Four posts carry a picking robot. Near the floor, rails tie them together, and any one of them must come out with hand tools so that the frame can roll over the end of a belt.

- Posts: inner faces 1160 mm apart.
- Each post has a steel lug, 15 mm thick, whose underside is 270 mm above the floor. The rail hangs under both lugs.
- Each lug has two 14 mm holes, 34 mm from the post's face and 64 mm apart across the rail. They take M12 bolts with 37 mm washers, tightened to 30 kN.
- The bolts must stay tight under constant shaking.
- People will stand on the rail: 1 kN in the middle.
- Keep 150 mm free above the floor, bolts included.
- 400 a year.

A box tube, 120 × 80 with a 3 mm wall, gives the washers a flat seat: they reach 50.5 mm from the middle, and the flat ends at 54. It is 1158 mm long, so it drops out between the posts with 1 mm at each end. A person in the middle bends it by 1000 × 1092 / 4 = 273 N m, which is about 9 MPa.

The clamping force is the harder case. At 30 kN the hollow tube would give, and the bolts would go slack. Each bolt therefore gets a sleeve of half-inch pipe, 21.3 mm across, through the full height. Its 182 mm² carry 165 MPa.

The rail has 22 mm holes for the sleeves in both walls. Each is countersunk 2 mm from outside, so that the weld lies in the groove and can be dressed flush under lug and washer. Half-inch pipe is sold up to 21.8 mm across, 0.3 mm more than a 21.5 mm hole would take; at 22 mm the thickest still goes in, with 0.2 mm to spare. The tube is S235, sawn and drilled, with no tool to pay for.

The model, in OpenSCAD:

```openscad
// Bottom rail. The origin is the middle of the tube, 230 mm above the floor.

$fn = 96;

FRAME = 1400;
POST = 120;
RAIL_HEIGHT = 80;
TUBE_WALL = 3;
TUBE_CORNER = 6;
BAY = FRAME - 2 * POST;
RAIL_LENGTH = BAY - 2;
RAIL_BOLT_FROM_POST = 34;
RAIL_BOLT_Y = 32;
RAIL_BOLTS = [for (x = [-1, 1], y = [-1, 1]) [x * (BAY / 2 - RAIL_BOLT_FROM_POST), y * RAIL_BOLT_Y]];
SLEEVE_HOLE = 22;  // half-inch pipe may measure up to 21.8
WELD_CHAMFER = 2;
eps = 0.01;

module bore(diameter, depth) {
    translate([0, 0, -depth - eps])
        cylinder(d = diameter, h = depth + 2 * eps);
}

module lead_in(diameter, size) {
    translate([0, 0, -2 * size])
        cylinder(r1 = diameter / 2 - size, r2 = diameter / 2 + size + eps, h = 2 * size + eps);
}

module rounded_rectangle(width, height, corner) {
    offset(r = corner)
        square([width - 2 * corner, height - 2 * corner], center = true);
}

module box_tube(width, height, wall, corner) {
    difference() {
        rounded_rectangle(width, height, corner);
        rounded_rectangle(width - 2 * wall, height - 2 * wall, corner - wall);
    }
}

module rail() {
    difference() {
        rotate([90, 0, 90])
            linear_extrude(height = RAIL_LENGTH, center = true)
                box_tube(POST, RAIL_HEIGHT, TUBE_WALL, TUBE_CORNER);

        for (p = RAIL_BOLTS, turn = [0, 180])
            translate([p[0], p[1], 0])
                rotate([turn, 0, 0])
                    translate([0, 0, RAIL_HEIGHT / 2]) {
                        bore(SLEEVE_HOLE, TUBE_WALL);
                        lead_in(SLEEVE_HOLE, WELD_CHAMFER);
                    }
    }
}

rail();
```
